We need a foot for the landing gear of a 122 kg spreading drone. The gear's lowest runs are level aluminium tubes, 28 mm outside with a 2 mm wall. Each foot goes on a straight stretch that is only 56 to 60 mm long between two bends. The foot keeps the tube off gravel and concrete, and stops the craft from sliding on a wet ramp.

In normal standing a foot bears 300 N. In a hard landing on two feet it bears 1,200 N. It sees fertiliser, sun, mud and a daily hosing. Worn feet are replaced at the depot with the landing gear still bolted together. We need 8,000 a year.

The foot has to grip, cushion and go on between two bends. I make it an open sleeve of EPDM, which stands water, sun and fertiliser, and mould it in one piece.

The bore is 28 mm, the tube's own size, and the sleeve is 36 mm long, so it stays on even the 56 mm straight. The wall is 4 mm. The sleeve is round, so it meets flat ground only in a strip. Squeezed by 1 mm, a quarter of the wall, it bears on a width of 2 × √(18² − 17²) = 12 mm and on the 30 mm between the tapers. In the hard landing the pressure there is about 1,200 N / (12 × 30 mm) = 3.3 MPa, which rubber of this thickness can take for a moment.

A wedge-shaped gap runs the whole length, about 13 mm wide at the bore. With the gap upward, the sleeve springs over the tube from below, so a worn foot can be changed without taking the leg apart. Glue then holds it. Toward both ends the outside tapers by 1 mm over the last 3 mm, so there is no full-height edge to catch and peel.

The part in build123d (millimetres):

```python
"""Foot."""

from functools import cache
from build123d import *

LEG_D = 28
FOOT_LENGTH = 36


def outline(points, r=0):
    """A closed outline. A third number in a corner is its own radius."""
    if sum(a[0] * b[1] - a[1] * b[0] for a, b in zip(points, [*points[1:], points[0]])) < 0:
        points = points[::-1]
    face = Face(Wire.make_polygon([(p[0], p[1], 0) for p in points]))
    for p in points:
        if radius := p[2] if len(p) > 2 else r:
            face = face.fillet_2d(radius, [face.vertices().sort_by_distance((p[0], p[1], 0))[0]])
    return face


def boss(axis, a, b, sketch, draft=0, at=Location(), mode=Mode.ADD):
    """Extrudes sketches from a to b along an axis, narrowing by draft. They lie in (y, z), (x, z) or (x, y)."""
    plane = {"x": Plane.YZ.offset(a), "y": Plane.XZ.offset(-a), "z": Plane.XY.offset(a)}[axis]
    faces = [at * plane.location * f for f in (sketch if isinstance(sketch, list) else [sketch])]
    return extrude(faces if (b > a) != (axis == "y") else [-f for f in faces], abs(b - a), taper=draft, mode=mode)


def pocket(axis, a, b, sketch, draft=0, at=Location()):
    return boss(axis, a, b, sketch, draft, at, Mode.SUBTRACT)


def turned(profile, at=Location(), mode=Mode.ADD):
    """Revolves corners (r, z) about the z axis of a place."""
    return revolve(at * Plane.XZ.location * outline(profile), Axis(at), mode=mode)


@cache
def make_foot():
    """A slit rubber sleeve."""
    r = LEG_D / 2
    with BuildPart() as foot:
        turned([(r, 0), (r + 3, 0), (r + 4, 3), (r + 4, FOOT_LENGTH - 3), (r + 3, FOOT_LENGTH), (r, FOOT_LENGTH)])
        pocket("z", 0, FOOT_LENGTH, outline([(0, 0), (-10, r + 5), (10, r + 5)]))
    return foot.part


result = make_foot()
```
